Four of these hold each end cap of an air cylinder against its housing; with four cylinders in the actuator, that makes 12,800 a year.

Datum: the housing's face. The housing is aluminium, tapped 5/16-24 UNF to a depth of 14.5 mm. The cap's outer face is at 92.8 mm, and its clearance holes are 8.4 mm. A standard 5/16-24 nut, 6.75 mm high, goes on outside and is tightened to 10 N m.

Air at a 50 bar peak in the 50.8 mm bore pushes the cap off with up to 10.1 kN, shared by the four, and the joint must stay closed. The actuator works indoors on production machines. Total length of the actuator is limited, so keep the end beyond the nut short.

10 N m on a 5/16 inch nut gives about 10 / (0.2 x 0.00794) = 6.3 kN. The air's share is 2.5 kN, so the cap stays clamped. On the thread's 37.4 mm² the preload is 168 MPa, which C45 carries easily.

The piece is drawn rod of 7.94 mm, used at its full diameter, so there is nothing to turn along its length. It is cut, chamfered 0.6 mm, threaded at both ends and blackened.

The length is a sum: 12.7 mm in the housing, which is 1.6 diameters for the aluminium thread, 92.8 mm to the cap's outer face, 6.75 mm of nut and 2.75 mm to spare. That makes 115 mm.

CAD program (CadQuery, mm):

```python
"""Tie rod, with its inner end on z = 0; the housing's face is at z = 12.7."""

import cadquery as cq

ROD_D = 7.94  # 5/16-24 UNF
ROD_L = 115
ROD_CHAMFER = 0.6

result = (
    cq.Workplane("XY")
    .circle(ROD_D / 2)
    .extrude(ROD_L)
    .edges("%CIRCLE")
    .chamfer(ROD_CHAMFER)
)
```
